This part covers a micro servo's gears and hangs the servo in the model. Datum: output axis, z = 0 at the base, motor toward +y; millimetres.

The mounting face is z 15.7. Centred on y 5.2 are 2 mm screws: pairs 6 apart and 26 lengthwise, and singles 28 apart. Below, the body enters a 22.3 x 11.4 cut-out and meets the middle case at z 13.8, locating on lips 9.86 across.

Gears run inside, 9.6 across at y 0, 9.3 at y 6 and 2.3 at y 11. A 4 x 7 x 2 bearing starts at z 21.2 and takes 86 N. A 1.0 pin at y 6 ends at z 23.2; its gears end at z 20.05. An arm on the output, 1 wide, radius 4.7, z 19.75 to 20.9, must stop 90° either side of −y at 0.255 N·m.

Screws of 1 mm rise to z 17.4 at x ±4.25, y −4.55. One goes down at y 14.5 into a boss topping at z 16.1. We need 30,000 yearly.

The bearing and the pin's upper end must line up with seats in another case, so both seats and the locating wall come from one mould core. PA6-GF30, injection moulded, carries the load: 86 N on the 7 x 2 mm seat is only 6 MPa.

The gear room is 9.9 mm round about the output. That clears the largest wheel and leaves 0.53 mm of side wall. A 9.4 mm boss surrounds the bearing, which is pressed in by 0.02 mm. The pin's hole is blind, with 0.65 mm over its end for length tolerance.

Two lugs, 3 mm long, grow from roof and wall as stops. The arm touches 1.2 x 0.95 mm of each, about 55 MPa at full torque.

The tabs are 2 mm thick and carry both screw patterns. The long screws' holes end at z 18.0, above the tabs, so small posts cover them. A bulkhead separates the gears from the third screw's bay.

The part in build123d (millimetres):

```python
"""Top case."""

from math import hypot
from build123d import *

WIDTH, LENGTH, HEIGHT = 11.0, 21.8, 21.9
LEAD_END = -5.7
MOTOR_END = LEAD_END + LENGTH
MIDDLE = LEAD_END + LENGTH / 2
CORNER_R, EDGE_R = 1.0, 0.3
WALL, DRAFT = 0.8, 0.5
LEAD_IN, EDGE_BREAK = 0.3, 0.15
DECK_Z = 13.8
TAB_SPAN, TAB_Z, TAB_T, TAB_R = 31.8, 15.7, 2.0, 1.0
TAB_TOP = TAB_Z + TAB_T
TAB_HOLE, PAIR_PITCH, PAIR_SPAN, SINGLE_SPAN = 2.1, 6.0, 26.0, 28.0
SLOPE_FOOT = 13.2
SLOPE_HEAD = SLOPE_FOOT - (HEIGHT - TAB_TOP)
BOSS_D, BOSS_TOP_D, BOSS_SHOULDER, BOSS_TOP = 9.4, 8.0, 23.3, 23.9
SHAFT_HOLE = 5.0
PIN_Y, PIN_BOSS_D, PIN_BOSS_TOP = 6.0, 3.0, 24.5
POST_D, POST_WEB, POST_TOP, POST_X, POST_Y = 1.7, 1.3, 18.9, 4.5, -4.8
PIP_D, PIP_H, PIP_X = 0.9, 0.15, 3.3
GEAR_ROOM_R, GEAR_ROOM_W, BULKHEAD_Y = 4.95, 9.5, 12.6
LUG_Z, LUG_LONG, LUG_R = 19.95, 3.0, 3.5  # stop lugs, 90 degrees each side of neutral
SCREW_CLEAR, SCREW_PILOT = 1.1, 0.85
CORNER_X, CORNER_Y, COLUMN_R, EAR_Z = 4.4, -4.7, 1.1, 5.4
TOP_SCREW_Y, COUNTERBORE_D, COUNTERBORE_Z = 14.5, 2.7, 17.0
LONG_SCREW = 12.0
NUT_BOSS, NUT_BOSS_TOP = (3.2, 2.0), 16.1
CORNERS = [(side * CORNER_X, CORNER_Y) for side in (1, -1)]
SCREW_INSET = 0.15  # the long screws stand inboard of their columns' centres, to leave a wall that fills
SCREWS = [(side * (CORNER_X - SCREW_INSET), CORNER_Y + SCREW_INSET) for side in (1, -1)]
PLAY = 0.1
PUSH_FIT, INNER_R = 0.02, 0.25
WHEEL_T = [0.5, 0.75, 1.2, 2.3]  # the first, second, third and output wheels
PAD_H, WHEEL_GAP = 0.15, 0.35  # the gap between overlapping wheels is more than any end play
WHEEL_Z = [DECK_Z + PAD_H + sum(WHEEL_T[:k]) + k * WHEEL_GAP for k in range(4)]
END_PLAY = 0.1
PIN_END_PLAY = 0.15
GEAR_TOP = [WHEEL_Z[2], WHEEL_Z[3] - END_PLAY, WHEEL_Z[3] + WHEEL_T[3] + 0.3]
PIN_HUB_Z = GEAR_TOP[2] + PIN_END_PLAY
PIN_D = 1.0
PIN_LONG = 12.0
PIN_Z = 11.2
PIN_ROOM = 0.65  # over the pin's end, for the longest standard dowel
BEARING_D = 7.0
BEARING_W = 2.0
BEARING_Z = 21.2
STOP_W = 1.0
BEARING_SEAT = BEARING_D - PUSH_FIT
ON_FLOOR = (Align.CENTER, Align.CENTER, Align.MIN)


def level(z):
    return Plane.XY.offset(z)


def body_outline(corner=CORNER_R):
    """The plan of the three cases: round corners at the motor end, screw columns at the lead end."""
    with BuildSketch() as plan:
        with Locations((0, MIDDLE)):
            Rectangle(WIDTH, LENGTH)
        fillet(plan.vertices().group_by(Axis.Y)[-1], corner)
        with Locations(*[(x + (COLUMN_R if x > 0 else -COLUMN_R), y - COLUMN_R) for x, y in CORNERS]):
            Rectangle(2 * COLUMN_R, 2 * COLUMN_R, mode=Mode.SUBTRACT)
        with Locations(*CORNERS):
            Circle(COLUMN_R)
    return plan.sketch


def drafted(plan, start, end, radius=0.0):
    """A prism on the plan that narrows by the mould's draft from z = start to z = end, where its edge may be rounded."""
    with BuildPart() as prism:
        with BuildSketch(level(start)):
            add(plan)
        extrude(amount=end - start)
        walls = [f for f in prism.faces() if abs(f.normal_at().Z) < 0.5]
        draft(walls, Plane((0, 0, start), z_dir=(0, 0, end - start)), DRAFT)
        if radius:
            fillet(prism.edges().group_by(Axis.Z)[-1 if end > start else 0], radius)
    return prism.part


def across(*points):
    """A side profile (y, z), drawn right through the body's width."""
    with BuildPart() as slab:
        with BuildSketch(Plane.YZ):
            Polygon(*points, align=None)
        extrude(amount=2 * WIDTH, both=True)
    return slab.part


def bore(d, mouth, end, lead_in=LEAD_IN):
    """A core pin from z = mouth to z = end, with a chamfer at the mouth."""
    way = 1 if end > mouth else -1
    with BuildPart() as pin:
        with BuildSketch(Plane.XZ):
            Polygon((0, mouth), (d / 2 + lead_in, mouth), *([(d / 2, mouth + way * lead_in)] if lead_in else []), (d / 2, end), (0, end), align=None)
        revolve(axis=Axis.Z)
    return pin.part


def gear_room_outline(gap=0.0):
    """The top case's inside at the deck."""
    with BuildSketch() as plan:
        Circle(GEAR_ROOM_R - gap)
        Rectangle(GEAR_ROOM_W - 2 * gap, BULKHEAD_Y - gap, align=(Align.CENTER, Align.MIN))
        fillet(plan.vertices().filter_by(lambda v: v.Y > PLAY), CORNER_R - gap)
    return plan.sketch


def top_skin():
    """The outside of the top case above the mounting plane."""
    with BuildPart() as skin:
        # Both mounting tabs
        with BuildSketch(mode=Mode.PRIVATE) as plan:
            with Locations((0, MIDDLE)):
                RectangleRounded(WIDTH, TAB_SPAN, TAB_R)
        add(drafted(plan.sketch, TAB_Z, TAB_TOP, EDGE_R))
        # Gear tower: round at the lead end, sloping at the motor end
        with BuildSketch(mode=Mode.PRIVATE) as plan:
            Circle(-LEAD_END)
            Rectangle(2 * WIDTH, MOTOR_END, align=(Align.CENTER, Align.MIN))
            Rectangle(WIDTH, 2 * LENGTH, mode=Mode.INTERSECT)
            fillet(plan.vertices().group_by(Axis.Y)[0], 2 * EDGE_R)
        with BuildPart():
            add(drafted(plan.sketch, TAB_Z, HEIGHT))
            add(across((SLOPE_HEAD - 1, HEIGHT + 1), (SLOPE_FOOT + TAB_T, TAB_Z), (LENGTH, TAB_Z), (LENGTH, HEIGHT + 1)), mode=Mode.SUBTRACT)
            rim = edges().filter_by(lambda e: e.center().Z > HEIGHT - PLAY and e.center().Y < SLOPE_HEAD - PLAY)
            fillet(rim + edges().filter_by(lambda e: e.center().Z > TAB_TOP and e.center().Y > SLOPE_HEAD + PLAY), EDGE_R)
        # Bearing boss
        with BuildSketch(Plane.XZ) as section:
            Polygon((0, HEIGHT), (BOSS_D / 2, HEIGHT), (BOSS_D / 2 - 0.02, BOSS_SHOULDER), (BOSS_TOP_D / 2, BOSS_TOP), (0, BOSS_TOP), align=None)
            fillet(section.vertices().filter_by(lambda v: v.X > 1 and v.Y > HEIGHT + 0.1), EDGE_R)
        revolve(axis=Axis.Z)
        fillet(skin.edges().filter_by(GeomType.CIRCLE).filter_by(lambda e: abs(e.radius - BOSS_D / 2) < 0.001), EDGE_R)
        # Boss over the gear pin, the pip beside it, and the posts over the long screws
        with BuildPart():
            with Locations((PIP_X, PIN_Y, HEIGHT)):
                Cone(PIP_D / 2, PIP_D / 2 - PIP_H, PIP_H, align=ON_FLOOR)
            fillet(edges().sort_by(Axis.Z)[-1], PIP_H)
        with BuildPart():
            with Locations((0, PIN_Y, HEIGHT - WALL)):
                Cylinder(PIN_BOSS_D / 2, PIN_BOSS_TOP - HEIGHT + WALL, align=ON_FLOOR)
            fillet(edges().sort_by(Axis.Z)[-1], EDGE_R)
        with BuildPart():
            with BuildSketch(level(TAB_TOP - WALL)) as posts:
                for x in (POST_X, -POST_X):
                    with Locations((x, POST_Y)):
                        Circle(POST_D / 2)
                    SlotCenterPoint((0.88 * x, 0.88 * POST_Y), (x, POST_Y), POST_WEB)
                fillet(posts.vertices().filter_by(lambda v: 0.7 < hypot(abs(v.X) - POST_X, v.Y - POST_Y) < 1 and hypot(v.X, v.Y) < hypot(POST_X, POST_Y)), 0.6)
            extrude(amount=POST_TOP - TAB_TOP + WALL)
            fillet(edges().group_by(Axis.Z)[-1], EDGE_R)
    return skin.part


def top_openings():
    """Mounting holes and the top screw's counterbore."""
    with BuildPart() as pins:
        with Locations((0, MIDDLE, TAB_Z)):
            with GridLocations(PAIR_PITCH, PAIR_SPAN, 2, 2):
                Cylinder(TAB_HOLE / 2, 2 * TAB_T, align=ON_FLOOR)
            with GridLocations(0, SINGLE_SPAN, 1, 2):
                Cylinder(TAB_HOLE / 2, 2 * TAB_T, align=ON_FLOOR)
        with Locations((0, TOP_SCREW_Y, COUNTERBORE_Z)):
            Cylinder(COUNTERBORE_D / 2, TAB_T, align=ON_FLOOR)
    return pins.part


def top_room():
    """The gear room and the seats in the top case."""
    roof, slope = HEIGHT - WALL, SLOPE_FOOT + TAB_TOP - WALL * 2**0.5
    with BuildPart() as room:
        add(drafted(gear_room_outline(), DECK_Z, roof, INNER_R))
        add(across((slope - roof, roof), (slope - NUT_BOSS_TOP, NUT_BOSS_TOP), (LENGTH, NUT_BOSS_TOP), (LENGTH, roof)), mode=Mode.SUBTRACT)
        # A bulkhead shuts the gear room off from the bay over the screw boss and two openings in the middle case's top
        with BuildSketch(level(DECK_Z)):
            with Locations((0, TOP_SCREW_Y)):
                SlotOverall(WIDTH - 2 * WALL, NUT_BOSS[1] - 2 * EDGE_R)
                SlotOverall(*[size + 2 * PLAY for size in NUT_BOSS])
        extrude(amount=NUT_BOSS_TOP - DECK_Z)
        add(bore(BEARING_SEAT, roof, BEARING_Z + BEARING_W))
        add(bore(SHAFT_HOLE, roof, BOSS_TOP, lead_in=0))
        # Stop lugs and the pin's hub hang from the roof
        with Locations((LUG_R, STOP_W / 2, LUG_Z), (-LUG_R - TAB_T, STOP_W / 2, LUG_Z)):
            Box(TAB_T, LUG_LONG, TAB_T, align=Align.MIN, mode=Mode.SUBTRACT)
        with Locations((0, PIN_Y, PIN_HUB_Z)):
            Cylinder(PIN_BOSS_D / 2, TAB_T, align=ON_FLOOR, mode=Mode.SUBTRACT)
        # The pin's seat and the screw holes
        with Locations((0, PIN_Y)):
            add(bore(PIN_D, PIN_HUB_Z, PIN_Z + PIN_LONG + PIN_ROOM))
        with Locations((0, TOP_SCREW_Y)):
            add(bore(SCREW_CLEAR, NUT_BOSS_TOP, COUNTERBORE_Z, lead_in=0))
        with Locations(*SCREWS):
            add(bore(SCREW_PILOT, DECK_Z, EAR_Z + LONG_SCREW + 0.6, EDGE_BREAK))
    return room.part


with BuildPart() as case:
    add(top_skin())
    add(drafted(body_outline(), TAB_Z, DECK_Z))
    add(top_openings(), mode=Mode.SUBTRACT)
    add(top_room(), mode=Mode.SUBTRACT)

result = case.part
```
